Each leg joint of a motion platform turns on a crossed-roller ring, and this part clamps the ring's inner half to the joint's stem from below. Measured from the ring's lower face: the ring is 13 mm high with a 50 mm bore, its inner half ends at Ø65, and a spigot fills the bore from above down to 6 mm from that face. The stem has an M8 thread in its lower end, on the axis. The fixed plate around has a 72 mm hole, and at half of the joints the floor lies 4.5 mm below. The leg acts 42 mm above the ring's middle with up to 4 kN in any direction, so the part sees 4 kN of pull or 168 N·m of tilt. It turns slowly with the joint, indoors. Yearly need: 1,200.

Only 4.5 mm are free under the ring, and the part turns there, so the rim is 3 mm thick and the screw's head is sunk flush. That leaves 1.5 mm to the floor.

The rim is Ø56. It overlaps the inner ring by 3 mm all round and stays 8 mm clear of the fixed plate. With 0.5 mm lost to the ring's edge, 420 mm² bear. The full pull gives about 10 MPa there and the full tilt about 30 MPa. The tightened screw presses with some 15 kN, which adds about 36 MPa. Full pull and full tilt never come together, so the sum stays under 70 MPa, which C45 takes easily.

A 3 mm disc would be too thin for the screw's head. A boss of Ø49.7 therefore reaches 5.5 mm into the bore, which makes the middle 8.5 mm thick and centres the washer. It stops 0.5 mm short of the spigot, so the screw's force closes on the ring.

All of it is round, so it is turned from 60 mm bar, boss first, and blackened.

The model, in OpenSCAD:

```openscad
// Clamp washer, boss up. z = 0 is the rim's lower face, 3 mm below the ring's lower face.

$fn = 180;

LEAD_IN = 0.5;
CLEARANCE = 9.0;  // M8
SINK = 2.24;  // ISO 10642 head, in diameters
RING_BORE = 50;
EYE_SCREW = 8;
WASHER_D = 56;
WASHER_RIM = 3;
WASHER_T = 8.5;

rim_r = WASHER_D / 2;
boss_r = (RING_BORE - 0.3) / 2;
hole_r = CLEARANCE / 2;
sink_r = SINK * EYE_SCREW / 2;

module washer() {
    rotate_extrude()
        polygon([
            [sink_r, 0],
            [rim_r - LEAD_IN, 0],
            [rim_r, LEAD_IN],
            [rim_r, WASHER_RIM],
            [boss_r, WASHER_RIM],
            [boss_r, WASHER_T - LEAD_IN],
            [boss_r - LEAD_IN, WASHER_T],
            [hole_r, WASHER_T],
            [hole_r, sink_r - hole_r]
        ]);
}

washer();
```
